The carrier swings one pole's two contact fingers on a steel shaft, 8 mm hexagon, and insulates them from it. Epoxy beds it on the hexagon, in a jig that lines it up with the shaft's lever. Datum: shaft axis and middle of the pole.

- It turns in 16.35 mm bearings that reach 16 mm to one side and 19.3 mm to the other.
- Fingers: 5 mm thick, 8 mm wide, mid-planes at ±4.75 mm, on one 3 mm pin 13 mm from the axis. Each must yield 5 degrees either way.
- Each finger has a spring on both edges, 8 mm in diameter, 8 mm beyond the pin. At 8.5 mm long it presses 21 N. The idle spring must not push the finger back.
- Flat covers close both sides at ±7.4 mm. They have windows for the springs, which reach 1.35 mm past that face.

The chamber is 29 mm wide, and arcs burn in it. A hand can put 14 N m through the shaft. Two per switch, 6,000 a year.

Heat, arcs and steady spring load call for a thermoset, so it is pressed from BMC, opening along the shaft and parted in the middle of the web.

A 4.2 mm web stands between the fingers, with one pin hole through it. Long hubs at both sides sleeve the shaft and are themselves the journals. They taper by 1 degree for the mould, to about 16 mm at their ends. The hexagon bore tapers too, from 8.1 mm across flats in the middle to 8.5 mm at the longer hub's end. The epoxy fills this gap, so that the carrier has no backlash and bears on the shaft along its whole length.

Outside each finger's edges stand two posts, 12.5 mm from the middle, on which the springs bear. The springs are wider than the fingers are thick, so they also reach into windows in the web and in the covers. A window ends 4 mm from the middle, level with the finger's edge. There it catches the idle spring at 8.5 mm, still preloaded, and only the working spring presses the finger.

CAD program (build123d, mm):

```python
"""Contact carrier. A web on a hub that sleeves the shaft; each face has room for a finger between two posts, on which its springs stand"""

from math import radians, tan
from build123d import *

POLE_PITCH = 32
DRAFT = 0.6
CASE_X = 35
SHAFT_AF = 8
JOURNAL_D = 16
HUB_END = CASE_X + 0.3
HEX_PLAY = 0.1
FINGER_W = 8
FINGER_PIVOT = 13
CARRIER_W = 14.8
CARRIER_WEB = 4.2
CARRIER_WALL = 2.5
FINGER_HOLE = 3.1
SPRING_AT = 8
SPRING_SEAT = 12.5
SPRING_WINDOW = 6.2
SPRING_ROOM = SPRING_SEAT - FINGER_W / 2


def rect(x0, x1, y0, y1, r=0):
    with BuildSketch() as sketch:
        with Locations(((x0 + x1) / 2, (y0 + y1) / 2)):
            Rectangle(abs(x1 - x0), abs(y1 - y0))
        if r:
            fillet(sketch.vertices(), r)
    return sketch.sketch


def rects(w, h, places=((0, 0),), r=0):
    with BuildSketch() as sketch:
        for x, y in places:
            add(rect(x - w / 2, x + w / 2, y - h / 2, y + h / 2, r))
    return sketch.sketch


def discs(d, places=((0, 0),)):
    with BuildSketch() as sketch:
        with Locations(*places):
            Circle(d / 2)
    return sketch.sketch


def hexagon(across_flats):
    with BuildSketch() as sketch:
        RegularPolygon(across_flats / 2, 6, major_radius=False)
    return sketch.sketch


def outline(*corners):
    """A polygon through (x, y), or (x, y, radius) where the corner is rounded."""
    if sum(a[0] * b[1] - a[1] * b[0] for a, b in zip(corners, corners[1:] + corners[:1])) < 0:
        corners = corners[::-1]
    with BuildSketch() as sketch:
        Polygon(*[corner[:2] for corner in corners], align=None)
        for x, y, radius in (corner for corner in corners if len(corner) == 3):
            fillet(sketch.vertices().sort_by_distance((x, y, 0))[0], radius)
    return sketch.sketch


def both_sides(*corners):
    """The corners of a right half, followed by their mirror images."""
    return (*corners, *[(-x, *rest) for x, *rest in corners[::-1] if x])


def pad(sketch, start, end, along="z", draft=0, mode=Mode.ADD):
    """Extrudes a sketch from start to end, narrowing by the draft. Along x the sketch is (y, z), along y it is (x, z)."""
    plane, way = {"x": (Plane.YZ, 1), "y": (Plane.XZ, -1), "z": (Plane.XY, 1)}[along]
    with BuildPart() as feature:
        extrude(sketch, amount=abs(end - start), dir=(0, 0, 1), taper=draft)
        if way * (end - start) < 0:
            mirror(about=Plane.XY, mode=Mode.REPLACE)
    add(plane.offset(way * start).location * feature.part, mode=mode)


def pocket(sketch, start, end, along="z", draft=0):
    pad(sketch, start, end, along, draft, Mode.SUBTRACT)


def spring_windows():
    return rects(SPRING_ROOM, SPRING_WINDOW, [(side * (SPRING_SEAT - SPRING_ROOM / 2), FINGER_PIVOT + SPRING_AT) for side in (-1, 1)])


def carrier_shoulder():
    y, z, half = SPRING_SEAT + CARRIER_WALL, FINGER_PIVOT + SPRING_AT, SPRING_WINDOW / 2 + CARRIER_WALL
    return (y, z - half, 1), (y, z + half, 2)


def carrier_outline(hub_d):
    y, shoulder = hub_d / 2, carrier_shoulder()
    return outline(*both_sides((y, -y, y - 1), (y, shoulder[0][1], 1.5), *shoulder))


shoulder = carrier_shoulder()
post = (SPRING_SEAT, shoulder[0][1]), *shoulder, (SPRING_SEAT, shoulder[1][1])
with BuildPart() as carrier:
    for side in (-1, 1):
        pad(carrier_outline(JOURNAL_D + 2), 0, side * CARRIER_WEB / 2, "x", DRAFT)
        pocket(spring_windows(), side * CARRIER_WEB / 2, 0, "x", DRAFT)
        for end in (-1, 1):
            pad(outline(*[(end * y, *rest) for y, *rest in post]), 0, side * CARRIER_W / 2, "x", DRAFT)
    for side, length in ((-1, POLE_PITCH / 2), (1, HUB_END - POLE_PITCH / 2)):
        pad(discs(JOURNAL_D + 0.55), 0, side * length, "x", draft=1)
        pocket(hexagon(SHAFT_AF + HEX_PLAY + 2 * length * tan(radians(DRAFT))), side * length, 0, "x", DRAFT)
        pocket(discs(FINGER_HOLE + 0.08, [(0, FINGER_PIVOT)]), side * CARRIER_WEB / 2, 0, "x", DRAFT)

result = carrier.part
```
